In a telescopic mast, a 145 x 125 mm sleeve hangs through a 20 mm steel plate, with a collar of 151 x 6 mm under it. A 120 mm ram slides out of the sleeve's lower end through a pressed-in bush of 125 mm outside diameter. The part designed here closes that end: it clamps the collar up against the plate, retains the bush, holds a rod wiper of 128 x 120 x 7 mm and stops the sleeve turning under up to 95 N m. Neighbouring bushes leave a circle of 177 mm, and at the top of the stroke another flange comes to 27 mm below the plate. Chips and coolant mist reach it. The yearly need is 10.

Four jobs on one axis suit a turned ring. It is S355, turned in two chuckings, 174 mm outside and 17.85 mm high.

The recess for the collar is 151.16 mm across and 5.85 mm deep. The 6 mm collar therefore stands 0.15 mm proud, and six M5 screws on 163 mm clamp the collar rather than the rim. The bore is 121 mm, which clears the ram and still covers 2 mm of the bush's end. The wiper's seat is 128 mm across and 5 mm deep, so the wiper protrudes 2 mm and ends 20 mm below the plate. The M5 heads end 23 mm below it, inside the 27 mm.

Friction alone should not hold the torque, so two 5 mm dowels enter the sleeve's wall on 136 mm: 95 / 0.136 = 700 N each, or 36 MPa. Their holes keep 1.5 mm from the wiper's seat. They go through, and the sleeve is reamed through them as a pair.

CAD program (CadQuery, mm):

```python
"""Ram gland. Keeps the bush in the sleeve's mouth, and draws the sleeve's collar against the middle plate."""

import math
import cadquery as cq

CLEAR = {3: 3.4, 4: 4.5, 5: 5.5, 6: 6.6, 8: 9, 10: 11, 12: 13.5, 16: 17.5, 20: 22}
PILOT_PLAY = 0.16  # the recess is so much wider than the collar, which it only centres on
SEAT_LEAD_IN = 0.5


def polar(radius, angle):
    return (radius * math.cos(math.radians(angle)), radius * math.sin(math.radians(angle)))


def ring(diameter, count, start=0):
    return [polar(diameter / 2, start + 360 * k / count) for k in range(count)]


RAM = (120, 80)
SLEEVE_COLLAR = (151, 6)
COLLAR_NIP = 0.15  # each collar stands so far proud of its recess, and the screws clamp it
SLEEVE_DOWEL = (5, 12)
SLEEVE_DOWELS = ring(136, 2, 90)
GLAND_H = 12
RAM_GLAND = 174
RAM_GLAND_SCREWS = ring(163, 6)
WIPER_RIM = 8
WIPER_SEAT = 5


def lathe_section(steps):
    """The half section of a round piece, from (diameter, z) corners."""
    return cq.Workplane("XZ").polyline([(d / 2, z) for d, z in steps]).close()


def gland_face(tube, outside):
    """The wiper's seat and the outer face of a gland, which lies on z = 0."""
    seat = tube[0] + WIPER_RIM
    return [(tube[0] + 1, WIPER_SEAT), (seat, WIPER_SEAT), (seat, 0), (outside - 2 * SEAT_LEAD_IN, 0), (outside, SEAT_LEAD_IN)]


recess, top = SLEEVE_COLLAR[0] + PILOT_PLAY, GLAND_H + SLEEVE_COLLAR[1] - COLLAR_NIP
gland = (
    lathe_section(gland_face(RAM, RAM_GLAND) + [(RAM_GLAND, top), (recess + 2 * SEAT_LEAD_IN, top), (recess, top - SEAT_LEAD_IN), (recess, GLAND_H), (RAM[0] + 1, GLAND_H)])
    .revolve(360, (0, 0, 0), (0, 1, 0))
    .faces(">Z").workplane(origin=(0, 0, 0))
    .pushPoints(RAM_GLAND_SCREWS).hole(CLEAR[5])
    .faces(">Z").workplane(origin=(0, 0, 0))
    .pushPoints(SLEEVE_DOWELS).hole(SLEEVE_DOWEL[0])  # the sleeve is drilled and reamed through them
)

result = gland
```
